This pin carries 3.3 A through the cover of an oil-filled capacitor and must break the circuit in a fault. We need 80,000 a year. Heights count from the underside of a plastic panel below the cover.

- Top: a tinned steel terminal is welded on at 16.4 mm.
- Between: a plastic bushing and a paper sheet, both with 3.2 mm holes. The paper's underside is at 8.25 mm.
- Seal: a silicone gasket, 12 mm across with a 2.7 mm bore, lies on the paper. The pin must keep it squeezed against the cover.
- Support: the panel's sleeve ends at 7.05 mm, with a 6.5 mm bore and 9.8 mm outside. It must take a 220 N push on the terminal.
- Bottom: the panel's hole is 3.4 mm at its mouth. A 0.25 mm copper tab (shear strength 150 MPa) is welded on at -0.2 mm.
- Fault: the cover lifts the pin, which must tear off the tab at about 210 N.
- Pull: an estimated 130 N reaches the tab's weld, which must hold.

The fault sets the tip. A weld 1.8 mm across tears out of the tab at π x 1.8 x 0.25 mm² x 150 MPa = 212 N, above the 130 N of a pull. Welded over its full 3 mm, the pin would hold to about 350 N. So the last 1.2 mm tapers from 3 to 1.8 mm, which also leaves space in the panel's hole if the pin tilts as it rises. The tip stands 0.2 mm proud of the panel, so the tab can be welded clear of the plastic.

A 12 mm shoulder, 1.2 mm thick, fills the space between sleeve and paper. It backs the gasket from below and covers the sleeve's end, where a 220 N push gives 220 / 41 mm² = 5 MPa. The 3 mm shank passes the 3.2 mm holes and stretches the gasket's bore, which seals round it.

Steel welds readily to the terminal, and its resistance hardly matters: 0.33 mΩ x (3.3 A)² is about 4 mW. At 80,000 a year I cold head it from wire, shanks and shoulder in one piece, and tin it.

The model, in FreeCAD:

```python
"""Rivet. Its z = 0 is the shoulder's top, 8.25 above the panel's underside; the constants' heights count from the can's bottom."""

import FreeCAD as App
import Part
from FreeCAD import Vector

CAN_H = 98.5
COVER_T = 0.3
DECK_Z = CAN_H - 4
BOSS_H = 1.5
TERMINAL_Z = 101.4
BUSHING_Z = DECK_Z + BOSS_H
GASKET_H = 2.2
PAPER_T = 0.25
RIVET_D = 3
SHOULDER_D = 12
SHOULDER_T = 1.2
SHOULDER_EDGE = 0.2
GASKET_Z = BUSHING_Z - COVER_T - GASKET_H
RIVET_Z = GASKET_Z - PAPER_T
PANEL_Z = 85
SPOT_D, TIP_L, TIP_PROUD = 1.8, 1.2, 0.2  # the weld's button tears out of the tab at about 210 N
TIP_Z = PANEL_Z - TIP_PROUD


def rivet_profile():
    r, tip, top = RIVET_D / 2, TIP_Z - RIVET_Z, TERMINAL_Z - RIVET_Z
    return [(0, tip), (SPOT_D / 2, tip), (r, tip + TIP_L), (r, -SHOULDER_T), (SHOULDER_D / 2, -SHOULDER_T),
            (SHOULDER_D / 2, 0), (r, 0), (r, top), (0, top)]


points = [Vector(x, 0, z) for x, z in rivet_profile()]
section = Part.Face(Part.makePolygon(points + points[:1]))
rivet = section.revolve(Vector(0, 0, 0), Vector(0, 0, 1), 360)

rim = [e for e in rivet.Edges
       if isinstance(e.Curve, Part.Circle) and abs(e.Curve.Radius - SHOULDER_D / 2) < 1e-6]
rivet = rivet.makeFillet(SHOULDER_EDGE, rim)

result = rivet
Part.show(result)
```
